- Catches oil from the roller chains of a cleanroom conveyor and keeps fingers out of them from below and from the pallet's side.
- Datum: deck centre and floor; x along the deck, y measured outward to the chain side.
- Rollers: twelve, 50 mm across, pitch 85.7 mm, axes 525 mm high, running in from y = 0 to the chains.
- Chains: y = 385 to 413 mm, lowest point 499 mm high.
- Outboard: a shaft support from y = 422 mm, its underside 511 mm high.
- Inboard: a cover's lip at y = 370 to 372 mm, lower edge 553 mm high.
- Carried by three cross members, tops 487 mm high: one at x = 0, and two at x = ±343 mm, each with an M4 thread at y = 400 mm.
- A drive chain passes down at x = −86 mm, y = 390 mm. At tray height its strands reach 52 mm to each side and are 10.5 mm wide.
- A rubber collar, 6 mm wide and 6 mm high, is bonded to the tray round this chain's hole and holds the oil back. A case below, from 1 mm under the tray, guards the chain and catches what drips through.
- Separate end pieces close the trough; other structure begins at x = ±516 mm.
- 20 a year.

A long trough with unequal walls is a simple folding job: 1 mm stainless 304, laser cut, two bends, 1,026 mm long. Stainless needs no coating that oil or a chain could lift.

The floor rests on the cross members and stays 11 mm below the chains. The outer wall rises to 511 mm and stands 1 mm from the shaft support, which carries the guard on upward.

The inner wall has to cross the rollers. I let it rise to 538 mm and cut a 54 mm wide U for each roller. That leaves 2 mm round the roller's lower half and a 32 mm tongue between neighbours. A wall up to 551 mm, just under the lip's edge at 553 mm, would leave a gap of about 11.5 mm beside each roller's top; it would stop a 12 mm test finger, but a thinner one could reach the chain. The chain runs about 14 mm behind this wall, where ISO 13857 asks at least 80 mm for such a gap.

So the lip has to close the U's from above. I ask the cover's designer to bring it down to 540 mm between x = ±510 mm, cut out to a radius of 28 mm about each roller's axis. It then ends 2 mm above my wall, and the widest gap is about 5 mm, for which ISO 13857 asks 10 mm. Under the lip as it is now, at 553 mm, this wall leaves 15 mm open and does not keep fingers out, so the tray must not run before the cover is changed.

The drive chain needs a hole in the floor, 118 x 17 mm, with about 7 mm to spare at each end and 3 mm at each side. Two 5.5 mm holes give the M4 screws some play.

The part in OpenSCAD (millimetres):

```openscad
/*
Drip tray. It guards the chains: its inner wall rises between the rollers, and its outer one to the shaft support.

The chain side lies at -y here: y has the opposite sign to the brief's, x and z are the same.
*/

$fn = 96;
eps = 0.01;

BEND_R = 1;  // inside radius
DECK_Z = 457;
BEAM_Y = 370;
BEAM_LIP_Z = 540;  // asked of the cover's designer, between the tray's ends; with the lip at 553 a finger could reach the chains
RAIL_Y = 432;
CHAIN_PITCH = 9.525;
ROLLERS = 12;
ROLLER_D = 50;
ROLLER_Z = 525;
ROLLER_PITCH = 9 * CHAIN_PITCH;
ROLLER_XS = [for (i = [0 : ROLLERS - 1]) (i - (ROLLERS - 1) / 2) * ROLLER_PITCH];
TUBE_Y = -376;
ROWS = [14, 32];
COMB_T = 10;
COMB_Z = 511;
CROSS_X = 343;
CROSS_H = 30;
CROSS_TOP = DECK_Z + CROSS_H;
DRIVEN = 4;  // the motor's chain runs over this roller and the next, counted from 0
MOTOR_X = ROLLER_XS[DRIVEN] + ROLLER_PITCH / 2;
TRAY_Y0 = COMB_T + 1 - RAIL_Y;
TRAY_Y1 = -BEAM_Y;
TRAY_X = 513;
TRAY_SCREW_Y = -400;
TRAY_T = 1;
TRAY_GUARD_Z = BEAM_LIP_Z - 2;
CHAIN_HOLE = [118, 17];
CHAIN_Y = TUBE_Y - ROWS[0];
TRAY_SCREWS = [for (x = [-CROSS_X, CROSS_X]) [x, TRAY_SCREW_Y]];

gap = ROLLER_D + 4;

// Points of a quarter circle about c, from angle a to angle b.
function arc(c, r, a, b, n = $fn / 4) =
    [for (i = [0 : n]) let (w = a + (b - a) * i / n) c + r * [cos(w), sin(w)]];

// Section of the bent sheet, in y and z.
module section() {
    outer_r = BEND_R + TRAY_T;
    bend0 = [TRAY_Y0 + outer_r, CROSS_TOP + outer_r];
    bend1 = [TRAY_Y1 - outer_r, CROSS_TOP + outer_r];
    polygon(concat(
        [[TRAY_Y0, COMB_Z]],
        arc(bend0, outer_r, 180, 270),
        arc(bend1, outer_r, 270, 360),
        [[TRAY_Y1, TRAY_GUARD_Z], [TRAY_Y1 - TRAY_T, TRAY_GUARD_Z]],
        arc(bend1, BEND_R, 360, 270),
        arc(bend0, BEND_R, 270, 180),
        [[TRAY_Y0 + TRAY_T, COMB_Z]]
    ));
}

// Upright slot around a roller, open at the top of the wall.
module roller_slot() {
    rotate([90, 0, 0])
        linear_extrude(TRAY_T + 2 * eps)
            hull() {
                circle(d = gap);
                translate([0, gap]) circle(d = gap);
            }
}

module rounded_rectangle(size, r) {
    offset(r) square([size[0] - 2 * r, size[1] - 2 * r], center = true);
}

difference() {
    rotate([90, 0, 90])
        linear_extrude(2 * TRAY_X, center = true)
            section();

    for (x = ROLLER_XS)
        translate([x, TRAY_Y1 + eps, ROLLER_Z])
            roller_slot();

    translate([MOTOR_X, CHAIN_Y, CROSS_TOP - eps])
        linear_extrude(TRAY_T + 2 * eps)
            rounded_rectangle(CHAIN_HOLE, 3);

    for (p = TRAY_SCREWS)
        translate([p[0], p[1], CROSS_TOP - eps])
            cylinder(d = 5.5, h = TRAY_T + 2 * eps);
}
```
